- Joins a screwdriver's shaft to a bit holder that can slide and find its own centre. Datum: the shaft's lower end, on the spindle axis.
- Shaft: 11 mm, free for 21 mm above the datum, with a flat centred 10 mm up.
- Bit holder: just under 10 mm, guided elsewhere, with a fixed 4 mm cross pin, 18 mm long. The pin rests 92 mm below the datum and must be able to rise 42 mm.
- A 10 mm spring sits between shaft and holder.
- Torque 2 N m, up to 1,000 rpm.
- A plate stands 26 mm from the axis.
- Made for 200 heads a year.

One straight bore does three jobs: it grips the shaft, guides the spring and leaves the holder about 1 mm of play to float. So the sleeve is bright C45 bar, drilled and reamed to 11.05 mm, then blackened.

It is 120 mm long and takes 18 mm of the shaft, 3 mm short of the driver's body. An M4 set screw bears on the flat.

Two opposite slots drive the pin. Each is 46 mm long, which is 42 of travel plus the pin, and 4.6 wide so the pin slides freely; across the slots that leaves the holder only 0.6 mm of play. Their ends stop the float, and 8 mm of closed ring is left below.

The outside is 17 mm, so the wall is 3 mm. Each side of the pin pushes with 2 / (2 × 0.007) = 143 N. The slack of 0.3 mm on each side lets the pin turn in the slots by 0.3 / 8.2 = 0.037, about 2°, so it bears on the outer edges of the flanks, 8.2 mm out, and dents them a little.

Bright C45 yields at about 410 MPa. A dent 0.03 mm deep is 0.7 mm wide under the 4 mm pin and 0.03 / 0.037 = 0.8 mm long, and bears 2/3 × 0.7 × 0.8 × 410 = 153 N, so the push makes it no deeper. That is a twentieth of the 0.6 mm of play: the pin still slides, and C45 will do. Long use may wear the edges deeper until the float sticks, so it should be tried by hand at each service.

The model, in FreeCAD:

```python
"""Spindle sleeve, upright on the spindle axis; the brief's datum, the shaft's lower end, is at z = 180.
The bit holder is a millimetre thinner than its bore and is driven by the cross pin alone, so it floats to the axis of its own guide."""

import FreeCAD as App
import Part
from FreeCAD import Vector

LEAD_IN = 0.5
FLOAT = 42
SLEEVE_LOW = 78
SLEEVE_TOP = 198
SLEEVE_D = 17
CROSS_PIN_Z = 88
SET_SCREW_Z = 190
DRIVER_SHAFT_D = 11
CROSS_PIN_D = 4
PIN_SLOT = 4.6


def half_section(points):
    """(radius, z) points of a turned piece."""
    corners = [Vector(r, 0, z) for r, z in points]
    return Part.Face(Part.makePolygon(corners + corners[:1]))


def upright_slot(z, length, width, depth):
    """A slot along z with round ends, centred on the axis and cut depth each way along y."""
    r = width / 2
    low, high = z - length / 2 + r, z + length / 2 - r
    a, b = Vector(-r, -depth, low), Vector(r, -depth, low)
    c, d = Vector(r, -depth, high), Vector(-r, -depth, high)
    wire = Part.Wire([
        Part.Arc(a, Vector(0, -depth, low - r), b).toShape(),
        Part.LineSegment(b, c).toShape(),
        Part.Arc(c, Vector(0, -depth, high + r), d).toShape(),
        Part.LineSegment(d, a).toShape(),
    ])
    return Part.Face(wire).extrude(Vector(0, 2 * depth, 0))


bore = DRIVER_SHAFT_D / 2 + 0.025
sleeve = half_section([
    (bore, SLEEVE_LOW),
    (SLEEVE_D / 2 - LEAD_IN, SLEEVE_LOW),
    (SLEEVE_D / 2, SLEEVE_LOW + LEAD_IN),
    (SLEEVE_D / 2, SLEEVE_TOP - LEAD_IN),
    (SLEEVE_D / 2 - LEAD_IN, SLEEVE_TOP),
    (bore, SLEEVE_TOP),
]).revolve(Vector(0, 0, 0), Vector(0, 0, 1), 360)
sleeve = sleeve.cut(upright_slot(CROSS_PIN_Z + FLOAT / 2, FLOAT + CROSS_PIN_D, PIN_SLOT, SLEEVE_D))
sleeve = sleeve.cut(Part.makeCylinder(4 / 2, SLEEVE_D / 2, Vector(0, -SLEEVE_D / 2, SET_SCREW_Z), Vector(0, 1, 0)))

result = sleeve
Part.show(result)
```
